Clamps a stack on the tail of an indexer's spindle and gives the rear lip seal something to run on. Distances are from its front face.

- In front: a thin brake disc. Behind that disc lie the spindle's end and a spacer of 60 to 70 mm diameter that preloads a bearing; both need pressing.
- Spindle: eight M5 tapped holes on a 50 mm circle. Four 5 mm spring pins, midway between them on the same circle, reach 5.6 mm past the front face.
- Seal: 70 × 85 × 8, fixed in the housing from 8.1 to 16.1 mm. Its track must run to 15.6 mm, and the seal is pushed on from behind.
- A 36 mm bar must pass through, and no screw head may stand out of the rear end.
- Load: 72 kN from the screws; up to 180 N m by friction from the disc.
- Speed 28 rpm; coolant behind. 400 a year.

One turned C45 ring does both jobs. Its outside is 70 mm, which suits the seal and also covers the spacer, so the front face presses the whole stack.

The ring is 17.1 mm long. The last 1.5 mm is a chamfer that leads the seal's lip on, so the plain track ends at 15.6 mm. At 28 rpm the lip rubs at only 0.1 m/s, and the track is left unhardened. Track and bore are turned in one chucking, so they run true to each other.

The bore is 40 mm. From behind, a 60 mm counterbore 9 mm deep sinks the 5 mm screw heads and leaves an 8.1 mm floor under them and a 5 mm wall beneath the seal.

The pins take 180 / (4 × 0.025) = 1.8 kN each. Over 5 × 5.6 mm of hole that is 64 MPa.

CAD program (CadQuery, mm):

```python
"""Compression ring. Z runs rearward along the spindle from the face of the indexer's faceplate; the ring's front face is at z = 164.9."""

import cadquery as cq

CLEAR = {3: 3.4, 4: 4.5, 5: 5.5, 6: 6.6, 8: 9}

BORE_R = 20
DRIVE_PIN = 5
REAR_SEAL = (70, 85, 8)
DISC_AT = 164.1
DISC_T = 0.8
RING_AT, RING_SEAT, RING_END, RING_LEAD_IN = DISC_AT + DISC_T, 173, 182, 1.5
RING_R = REAR_SEAL[0] / 2
RING = [
    (BORE_R, RING_AT + 0.5),
    (BORE_R + 0.5, RING_AT),
    (RING_R - 0.5, RING_AT),
    (RING_R, RING_AT + 0.5),
    (RING_R, RING_END - RING_LEAD_IN),
    (RING_R - RING_LEAD_IN, RING_END),
    (30 + 0.5, RING_END),
    (30, RING_END - 0.5),
    (30, RING_SEAT),
    (BORE_R + 0.5, RING_SEAT),
    (BORE_R, RING_SEAT - 0.5),
]

part = cq.Workplane("XZ").polyline(RING).close().revolve(360, (0, 0, 0), (0, 1, 0))

ring_holes = (
    cq.Workplane("XY", origin=(0, 0, RING_AT))
    .polarArray(25, 0, 360, 8)
    .circle(CLEAR[5] / 2)
    .extrude(RING_SEAT - RING_AT)
)
ring_pins = (
    cq.Workplane("XY", origin=(0, 0, RING_AT))
    .polarArray(25, 22.5, 360, 4)
    .circle(DRIVE_PIN / 2)
    .extrude(RING_SEAT - RING_AT)
)

result = part.cut(ring_holes).cut(ring_pins)
```
